- What a thumb lifts to open a server bezel's latch.
- Works through a slot in a 1.7 mm wall that slopes at 11 degrees. At mid-slot the wall's outer face is 4.3 mm in front of the slider's underside.
- Slot: 7.1 mm wide, 15.6 high.
- Slider behind it: underside flat and parallel to the bezel's front, 17.4 mm high. It carries an H of ribs 2.5 mm deep, 3.3 wide and 7.8 high, which must drive the button both ways without fastenings. The H is centred across the slot and at rest starts 1.9 mm above the slot's lower end.
- Travel: 4 mm up, against 9 N. Someone may force it with 80 N while it is locked.
- It must not fall out through the slot. It is laid in from behind before the slider.
- Dry room, bare hands, UL 94 V-0.
- 100,000 a year.

With the slider behind it and the wall in front, the button needs only a flange to stay in. The flange is 8.6 mm wide against a slot of 7.1. Its front follows the wall's slope with 0.1 mm of play, so it is a wedge, 1.6 to 3.2 mm thick.

The pad is 6.5 by 11 mm. That leaves the 4 mm of travel in the slot and 0.3 mm at each end. It stands 3.3 mm out of the wall, and three ribs 0.7 high lie across the travel, so a thumb can lift it without pinching.

A pocket from behind takes the slider's ribs with 0.1 mm a side. It also leaves side walls of 1.5 mm and a front of 1.6 to 2.2 in place of a solid lump that would sink. All faces open along one pull, so a plain two-plate mould makes it in PC-ABS V0.

The part in FreeCAD (millimetres):

```python
"""Release button, face down: x runs outward from the bezel's end, y up in use from its mid-height, z to the rear from its front."""

import math
import FreeCAD as App
import Part
from FreeCAD import Vector

LENGTH = 440
TIP = LENGTH / 2
WALL = 1.7
SWEEP_X = 150
SWEEP = 11
ROOT_R = 0.4
FIT = 0.1
DRAFT = 1
BASE = 10
SLIDER_X = (-15.6, -7.3)
SLIDER_Y = (-10.7, 6.7)
SLIDER_Z = 15.6
BUTTON_X, BUTTON_Y, BUTTON_PROUD, BUTTON_WALL, BUTTON_FLOOR = (-14.9, -8.4), (-9.2, 1.8), 3.3, 1.5, 9.9
END_FACE = App.Placement(Vector(SWEEP_X - TIP, 0, 0), App.Rotation(Vector(0, 1, 0), -SWEEP))  # the wall's outer face, which slopes back toward the bezel's end


def grown(span, by):
    return span[0] - by, span[1] + by


def rounded_rectangle(x, y, z, r):
    (x0, x1), (y0, y1) = grown(x, -r), grown(y, -r)
    arcs = [
        Part.makeCircle(r, Vector(cx, cy, z), Vector(0, 0, 1), start, start + 90)
        for cx, cy, start in ((x1, y1, 0), (x0, y1, 90), (x0, y0, 180), (x1, y0, 270))
    ]
    edges = []
    for arc, following in zip(arcs, arcs[1:] + arcs[:1]):
        side = Part.makeLine(arc.valueAt(arc.LastParameter), following.valueAt(following.FirstParameter))
        edges += [arc, side]
    return Part.Wire(edges)


def pad(x, y, z, r, draft=DRAFT):
    """A rounded rectangle at the first z that narrows toward the second."""
    inset = abs(z[1] - z[0]) * math.tan(math.radians(draft))
    start = rounded_rectangle(x, y, z[0], r)
    end = rounded_rectangle(grown(x, -inset), grown(y, -inset), z[1], r - inset)
    return Part.makeLoft([start, end], True, True)


def above(offset):
    """A block that fills the space above the end face, moved by offset."""
    block = Part.makeBox(200, 200, 100, Vector(-100, -100, offset))
    block.Placement = END_FACE
    return block


def lowest_face(shape):
    return min(shape.Faces, key=lambda face: face.CenterOfMass.z)


def button_pocket():
    pocket = pad(grown(BUTTON_X, -BUTTON_WALL), grown(BUTTON_Y, -BUTTON_WALL), (SLIDER_Z, BUTTON_FLOOR), ROOT_R)
    return pocket.makeFillet(0.3, lowest_face(pocket).Edges)


# flange that slides behind the wall, and thumb pad with three ribs
flange = pad((BUTTON_X[0] - 1, SLIDER_X[1]), grown(SLIDER_Y, -0.2), (SLIDER_Z, BASE), 1).common(above(WALL + FIT))
thumb = pad(BUTTON_X, BUTTON_Y, (SLIDER_Z, 0), BUTTON_WALL).common(above(-BUTTON_PROUD))

face = lowest_face(thumb)
ribs = []
for y in (-3, 0, 3):
    rib = pad((-2.3, 2.3), (y - 0.8, y + 0.8), (0, -0.7), 0.6, draft=20)
    rib.Placement = App.Placement(face.CenterOfMass, END_FACE.Rotation)
    ribs.append(rib)

result = flange.fuse(thumb).multiFuse(ribs).cut(button_pocket()).removeSplitter()
Part.show(result)
```
